We need the post that stands at each side of a 20-tonne floor press and ties its top beam to its height-adjustable bed. Measure from the post's bottom end and flat outer face. Pins of 22 mm, pushed in by hand from the front, carry the bed 21 mm in from that face, at eight levels from 100 mm up and 121 mm apart. Four M16 bolts, two in front and two behind, hold the beam 23 mm in, at 1,418.5 and 1,465.5 mm; the beam's top is at 1,492. M12 bolts through the outer face, 23 mm either side of its centre, hold the foot and a cross-tie at 20 mm and the braces at 164 mm.

The post has 102 mm front to back and 48 mm inward, just short of the bed's guide tubes. A guide tongue 50 mm wide slides inside it, to 7.5 mm from the outer face. Pressing pulls each post with 98 kN, shared between front and back. Garages are damp, and we build 6,000 posts a year.

The post must be pulled hard, pinned from front to back and open on its inner side for the tongue. A channel with its back outward does all three, so I use stock S355, 100 x 46 mm, sawn to 1,492 mm, drilled in a jig and powder-coated.

The flanges decide the section. Each takes 49 kN from a pin, and at 7.6 mm thick it bears 49,000 / (22 × 7.6) = 293 MPa. Beside a pair of pin holes about 750 mm² is left, so the mean pull is 130 MPa. The pins sit about 8 mm off the centroid of that section, which adds bending, and that is why I don't go down to S235.

The flanges are parallel, not tapered, so the M16 nuts sit flat inside. Pin holes of 22.5 mm let the pins slide by hand. The M12 holes in the 4.5 mm web are 13.5 mm. Between the flanges about 85 mm is open, ample for the tongue.

The part in OpenSCAD (millimetres):

```openscad
// Upright. Stands on z = 0, its back on x = 0.

$fn = 96;

CHANNEL_H = 100;
// GOST 8240 No. 10P, with parallel flanges for the nuts
UPRIGHT_WIDTH = 46;
UPRIGHT_WEB = 4.5;
UPRIGHT_ROOT = 7.6;
UPRIGHT_TOE = 7.6;
UPRIGHT_ROOT_R = 7;
UPRIGHT_TOE_R = 4;
HEIGHT = 1500;
CLEAR_WIDTH = 500;
UPRIGHT_Z = 8;
FRAME_X = CLEAR_WIDTH / 2 + UPRIGHT_WIDTH;
FRAME_Y = CHANNEL_H / 2;
HOLE_X = 275;
HOLE_D = 22.5;
HOLE_Z = 108;
HOLE_PITCH = 121;
HOLE_COUNT = 8;
M16_HOLE = 17.5;
M12_HOLE = 13.5;
FOOT_BOLT_Y = 23;
FOOT_BOLT_Z = 28;
BRACE_TOP_Z = 172;
BEAM_BOLT_X = 273;
BEAM_BOLT_PITCH = 47;
BEAM_Z = HEIGHT - CHANNEL_H / 2;
SIDES = [-1, 1];
eps = 0.1;

// A channel with its back on x = 0 and its flanges toward +x.
module channel_section(width, web, root, toe, root_r, toe_r) {
    half = CHANNEL_H / 2;
    margin = 2 * toe_r;  // keeps the outer corners sharp: their rounding is trimmed off
    intersection() {
        translate([0, -half]) square([width, CHANNEL_H]);
        offset(r = toe_r) offset(delta = -toe_r)
            offset(r = -root_r) offset(delta = root_r)
                polygon([
                    [-margin, -half - margin], [width, -half - margin],
                    [width, toe - half], [web, root - half],
                    [web, half - root], [width, half - toe],
                    [width, half + margin], [-margin, half + margin]
                ]);
    }
}

// A hole along y through both flanges.
module flange_hole(x, z, d) {
    translate([x, 0, z]) rotate([90, 0, 0])
        cylinder(d = d, h = 2 * (FRAME_Y + eps), center = true);
}

// A hole along x through the web.
module web_hole(y, z, d) {
    translate([-eps, y, z]) rotate([0, 90, 0])
        cylinder(d = d, h = UPRIGHT_WEB + 2 * eps);
}

module upright() {
    difference() {
        linear_extrude(height = HEIGHT - UPRIGHT_Z)
            channel_section(UPRIGHT_WIDTH, UPRIGHT_WEB, UPRIGHT_ROOT,
                            UPRIGHT_TOE, UPRIGHT_ROOT_R, UPRIGHT_TOE_R);
        for (k = [0 : HOLE_COUNT - 1])
            flange_hole(FRAME_X - HOLE_X, HOLE_Z + k * HOLE_PITCH - UPRIGHT_Z, HOLE_D);
        for (s = SIDES)
            flange_hole(FRAME_X - BEAM_BOLT_X, BEAM_Z + s * BEAM_BOLT_PITCH / 2 - UPRIGHT_Z, M16_HOLE);
        for (s = SIDES, z = [FOOT_BOLT_Z, BRACE_TOP_Z])
            web_hole(s * FOOT_BOLT_Y, z - UPRIGHT_Z, M12_HOLE);
    }
}

upright();
```
